A driverless truck's power electronics share one mounting plate on its steel bulkhead. It must also carry off their heat. Positions (x, z) are from the truck's centre and the floor.

Units, with footprints:
- traction drive (0, 765), 200 × 150
- pump drive (−210, 765), 160 × 150
- contactors (155, 765), 100 × 120, and (257, 765), 90 × 120
- steering drive (65, 915), 170 × 100
- converter (−100, 915), 130 × 90
- main fuse (240, 915), 150 × 100
- circuit board (−245, 915), 130 × 90

All units take M5 screws, 8 mm deep; the board takes M3. Units at least 150 mm wide have four screws, 7 mm in from the sides and 12 mm from top and bottom; the others have two, at mid-height, 7 mm in from the sides. The board has four, 5 mm in from its edges.

Also:
- Eight M8 threads in the bulkhead: (±115, 695), (±315, 695), (±150, 852), (±315, 852).
- Two cable-rail posts at (±105, 852), screwed on with M6 from behind; the bulkhead has holes for the screws' heads.
- Room: 750 mm wide, z 666 to 977.
- Driving and lifting mostly alternate.
- Air about 25 °C, filtered. 300 a year.

Since the drives work by turns, one continuous plate lets the whole area cool whichever is busy. Aluminium 5052 conducts heat nearly three times as well as the steel behind it. At 12 mm thick the plate spreads the heat sideways before passing it on.

It measures 660 × 292 mm, which holds all the footprints inside the room given. The back is flat and bare, so it can lie in heat paste on the bulkhead.

The thickness also serves the screws: M5 needs 8 mm, and the threads go through 12 mm, so no screw tip reaches the bulkhead and lifts the plate off its paste. Units can be changed from the front without nuts. The eight fixing holes are 9 mm for M8, and four of them lie between the two rows of units, to press the plate down near the drives. The outline is laser-cut, then the plate is drilled and tapped.

The part in FreeCAD (millimetres):

```python
"""Electrical plate, drawn lying down: x is from the truck's centre, y is the height above the floor (the brief's z), and the back that lies on the bulkhead is at z = 0."""

import FreeCAD as App
import Part
from FreeCAD import Vector

SIDES = (1, -1)  # right, then left
PLATE_W, PLATE_Z, PLATE_TOP, PLATE_T = 660, 680, 972, 12  # the drives' plate lies flat on the bare bulkhead, in heat paste
CONTROL_Z = 978
PLATE_SCREW_AT = [(115, 695), (315, 695), (150, 852), (315, 852)]
RELIEF_X = 105
RELIEF_Z = 852
UNITS = {
    "Main fuse": (240, 915, 150, 100, 35, ("aux key traction pump steering", "OUT IN")),
    "Line contactor": (257, 765, 90, 120, 60, ("IN", "coil", "OUT")),
    "Contactor": (155, 765, 100, 120, 60, ("STEER PUMP", "DRIVE IN", "coil")),
    "Traction drive": (0, 765, 200, 150, 70, ("U V W", "RETURN N P", "bus sto encoder chain key")),
    "Pump drive": (-210, 765, 160, 150, 60, ("A B", "P N", "sto key bus")),
    "Steering drive": (65, 915, 170, 100, 45, ("sto bus motor encoder key", "return chain zero supply")),
    "Converter": (-100, 915, 130, 90, 40, ("board safety computer fans", "key return supply")),
    "Safety controller": (-160, 1045, 270, 120, 70, ("stop mode edge scanner height angle link", "pilot pendant valve pump traction steering line", "reset pwm brake supply speed main")),
    "Computer": (95, 1045, 220, 100, 60, ("link gauge laser antenna", "board supply bus battery")),
    "Horn": (255, 1020, 80, 60, 40, ("supply",)),
    "Antenna": (255, 1080, 80, 50, 25, ("lead",)),
}
BOARD_X = -245
BOARD_Z = 915
BOARD_W = 130
BOARD_H = 90
BOARD_HOLES = [(x * (BOARD_W / 2 - 5), y * (BOARD_H / 2 - 5)) for x in SIDES for y in SIDES]
CLEAR = {3: 3.4, 4: 4.5, 5: 5.5, 6: 6.6, 8: 9, 10: 11, 12: 13.5, 16: 17.5}


def grid(w, h, at=(0, 0)):
    return [(at[0] + x * w / 2, at[1] + y * h / 2) for x in SIDES for y in SIDES]


def both(half):
    """The right half of an outline, and its mirror image."""
    return [*half, *[(-p[0], *p[1:]) for p in reversed(half) if p[0]]]


def holes(d, at, t):
    return [Part.makeCylinder(d / 2, t, Vector(x, y, 0)) for x, y in at]


PLATE_SCREWS = both(PLATE_SCREW_AT)
RELIEF_SCREWS = both([(RELIEF_X, RELIEF_Z)])


def unit_screws(name):
    _, _, w, h, _, _ = UNITS[name]
    return grid(w - 14, h - 24) if w >= 150 else [(s * (w / 2 - 7), 0) for s in SIDES]


def screws_of(names):
    return [(UNITS[name][0] + x, UNITS[name][1] + z) for name in names for x, z in unit_screws(name)]


BOARD_SCREWS = [(BOARD_X + x, BOARD_Z + z) for x, z in BOARD_HOLES]
CONTROLS = [name for name, (_, z, *_) in UNITS.items() if z > CONTROL_Z]
POWER_UNITS = [name for name in UNITS if name not in CONTROLS]

# it spreads the drives' heat into the bulkhead
sheet = Part.makeBox(PLATE_W, PLATE_TOP - PLATE_Z, PLATE_T, Vector(-PLATE_W / 2, PLATE_Z, 0))
sheet = sheet.makeFillet(8, [e for e in sheet.Edges if e.BoundBox.ZLength > PLATE_T / 2])
sheet = sheet.cut(
    holes(CLEAR[8], PLATE_SCREWS, PLATE_T)
    + holes(5, screws_of(POWER_UNITS), PLATE_T)
    + holes(3, BOARD_SCREWS, PLATE_T)
    + holes(CLEAR[6], RELIEF_SCREWS, PLATE_T)
)

result = sheet
Part.show(result)
```
